Behind each propeller of a small ROV's thruster, something must clamp it and let the water close smoothly. Datum: the propeller's rear face, lengths rearward.
- The propeller's hub is 12 mm across there, with a 5 mm bore.
- A stainless shaft with an M4 thread stands out 5.3 mm.
- The duct round it has a 63 mm throat and ends 9.5 mm behind the face; do not stand out more than 2 mm beyond it.
- A dealer must be able to undo it with an ordinary spanner or socket, inside the duct.
- It holds 48 N when the propeller pulls astern. The drive torque, which reverses often, passes elsewhere.
- Sea water, with rinsing.
- 800 a year.

It has to be both a nut and a tail cone, so I turn it from hexagon bar. The nose is cut first; then the piece is turned round, drilled and tapped.

The flats are 11 mm apart, a common spanner size. The bar's corners would stand at 12.7 mm, so they are turned down to the hub's 12 mm and nothing sticks out into the water. From about 3 mm on, the nose rounds in to a small flat end at 9.5 mm, level with the duct's rear edge.

The M4 thread is 6.4 mm deep in a 7.6 mm blind hole. The shaft fills 5.3 mm of it and never bottoms, so the clamping force reaches the propeller. The closed end covers the shaft's tip. The model's flat-bottomed hole leaves 1.9 mm of metal there; the point of an ordinary 3.3 mm drill goes 1 mm deeper and leaves 0.9 mm in the middle, which still keeps it closed.

6061-T6 is ample for 48 N, and it is anodised against the salt. Thread locker holds it, since no drive torque works on it.

The model, in build123d:

```python
"""Bullet nut."""

from build123d import *

LENGTH = 130
REAR = LENGTH / 2
SEAT_Y = -12  # face between motor and bracket
EDGE = 0.3  # broken edges and lead-ins
BASE_L = 10.4
SEAM = 0.4
CAN_L = 16.2
CAP_L = 7
CAN_AT = BASE_L + SEAM
CAP_AT = CAN_AT + CAN_L
HUB_AT = CAP_AT + CAP_L
HUB_L, NECK_D = 24, 12
M4 = 4
M4_PITCH = 0.7
PROP_L = 9.5
PROP_AT = HUB_AT + HUB_L
NUT_AT = PROP_AT + PROP_L
NUT_L = REAR - SEAT_Y - NUT_AT
NUT_FLATS = 11
NUT_THREAD = 6.4
NUT_HOLE_DEPTH = 7.6
NUT_NOSE = [(NECK_D / 2, 5.8, 7), (2.6, NUT_L, 3)]
BOTTOM = (Align.CENTER, Align.CENTER, Align.MIN)


def rounded(corners, plane=Plane.XY):
    """A sketch through corners (x, y) or (x, y, radius)."""
    with BuildSketch() as shape:
        with BuildLine():
            Polyline([c[:2] for c in corners], close=True)
        make_face()
        for x, y, radius in (c for c in corners if len(c) > 2 and c[2]):
            fillet(shape.vertices().sort_by_distance((x, y, 0))[0], radius)
    face = shape.face()
    return plane * (face if face.normal_at().Z > 0 else -face)


def turned(profile):
    """The half section (radius, z) of a round piece."""
    return rounded(profile, Plane.XZ)


def nut_profile():
    return [(0, 0), (NUT_FLATS / 2 - EDGE, 0), (NECK_D / 2, (NECK_D - NUT_FLATS) / 2 + EDGE), *NUT_NOSE, (0, NUT_L)]


with BuildPart() as nut:
    revolve(turned(nut_profile()), Axis.Z)
    with BuildSketch():
        RegularPolygon(NUT_FLATS / 2, 6, major_radius=False)
    extrude(amount=NUT_L, mode=Mode.INTERSECT)
    Cylinder(M4 / 2, NUT_THREAD, align=BOTTOM, mode=Mode.SUBTRACT)
    Cylinder((M4 - M4_PITCH) / 2, NUT_HOLE_DEPTH, align=BOTTOM, mode=Mode.SUBTRACT)

result = nut.part
```
